The shaft of a stepper motor: it carries the magnetic rotor and drives a pulley. Positions are from its rear end, in mm.

- Rear bearing, 5 mm bore: 1.5 to 6.5.
- Four rotor cores with 5.03 H7 bores, two ring magnets and a disc: 7.5 to 37.5. The cores are pushed on over the rear bearing seat.
- Front bearing, 5 mm bore: 40.5 to 45.5. Loose spacers fill the gaps between cores and bearings.
- Motor face: 46. Output end: 70, finished to 5 h6, with a flat 15 long and 4.5 across for a set screw.

The belt pulls with 28 N at 66. Torque is 0.35 N m, shared by the four cores. The magnets are magnetised along the axis and surround the shaft, so it must not carry their flux from core to core. The rotor runs in a 0.08 mm air gap. We build 100,000 a year, for indoor machines.

Flux decides the material: a magnetic steel would short each magnet, so I use stainless 303, which also turns easily. Bending peaks at the front bearing, where 28 N on a 23 mm lever over a 12.3 mm³ section gives 52 MPa.

There are no shoulders, because cores and bearings must slide on and the spacers set their positions. The diameters do the work instead. Bearing seats are 5.003 mm, a light press fit that still passes through the 5.03 mm core bores. Between them a straight knurl is ground over its crests to 5.06 mm h6, which grips the cores by 0.01 to 0.03 mm. A 0.5 mm taper at each end of it leads them on.

The shaft is turned from drawn bar, the flat is milled, and the whole length is ground, so seats and knurl share one axis. Both ends have 0.6 mm chamfers, and the rear end has a 60 degree centre.

The part in OpenSCAD (millimetres):

```openscad
// Shaft.

$fn = 96;
eps = 0.01;

FRONT_H = 8;  // from the stack to the outer face
REAR_H = 9;
SHEET = 0.5;
STATOR_SHEETS = 62;
CORE_SHEETS = 13;
SHAFT_D = 5;  // h6, for a pulley or coupling
SHAFT_OUT = 24;
SHAFT_CHAMFER = 0.6;
FLAT_L = 15;
FLAT_DEPTH = 0.5;
SHAFT_TAIL = 1.5;  // past the rear bearing: it takes up the scatter of the rotor's length
CORE_SEAT_D = 5.06;  // straight knurl whose crests are ground to this size, h6: 0.01 to 0.03 tight in the cores' H7 bores
SEAT_TAPER = 0.5;
JOURNAL_D = 5.003;  // k5 seats for the 625 bearings: about 0.01 of their C3 clearance is left
CENTRE_D = 1.6;  // 60 degree centre in the rear end
MAGNET_H = 1.5;
DISC_H = 1;
FRONT_SPACER_H = 3;
REAR_SPACER_H = 1;
BEARING_H = 5;
STACK_H = STATOR_SHEETS * SHEET;
FRONT_SEAT = REAR_H + STACK_H;
BODY_L = FRONT_SEAT + FRONT_H;
MIDDLE = REAR_H + STACK_H / 2;
CORE_H = CORE_SHEETS * SHEET;
PAIR_H = 2 * CORE_H + MAGNET_H;
ROTOR_H = 2 * PAIR_H + DISC_H;
ROTOR_Z = MIDDLE - ROTOR_H / 2;
REAR_BEARING_Z = ROTOR_Z - REAR_SPACER_H - BEARING_H;
FRONT_BEARING_Z = ROTOR_Z + ROTOR_H + FRONT_SPACER_H;
SHAFT_Z = REAR_BEARING_Z - SHAFT_TAIL;
SHAFT_L = BODY_L + SHAFT_OUT - SHAFT_Z;

// Outline of the bearing and core seats, as [diameter, z]
SEATS = [
    [JOURNAL_D, REAR_BEARING_Z],
    [JOURNAL_D, ROTOR_Z - SEAT_TAPER],
    [CORE_SEAT_D, ROTOR_Z],
    [CORE_SEAT_D, ROTOR_Z + ROTOR_H],
    [JOURNAL_D, ROTOR_Z + ROTOR_H + SEAT_TAPER],
    [JOURNAL_D, FRONT_BEARING_Z + BEARING_H]
];

module shaft_profile() {
    r = SHAFT_D / 2;
    polygon(concat(
        [
            [0, CENTRE_D / 2 / tan(30)],
            [CENTRE_D / 2, 0],
            [r - SHAFT_CHAMFER, 0],
            [r, SHAFT_CHAMFER],
            [r, REAR_BEARING_Z - SHAFT_Z]
        ],
        [for (s = SEATS) [s[0] / 2, s[1] - SHAFT_Z]],
        [
            [r, FRONT_BEARING_Z + BEARING_H - SHAFT_Z],
            [r, SHAFT_L - SHAFT_CHAMFER],
            [r - SHAFT_CHAMFER, SHAFT_L],
            [0, SHAFT_L]
        ]
    ));
}

module shaft() {
    difference() {
        rotate_extrude() shaft_profile();

        // flat at the output end
        translate([-SHAFT_D / 2, FLAT_DEPTH - SHAFT_D * 3 / 2, SHAFT_L - FLAT_L])
            cube([SHAFT_D, SHAFT_D, FLAT_L + eps]);
    }
}

shaft();
```
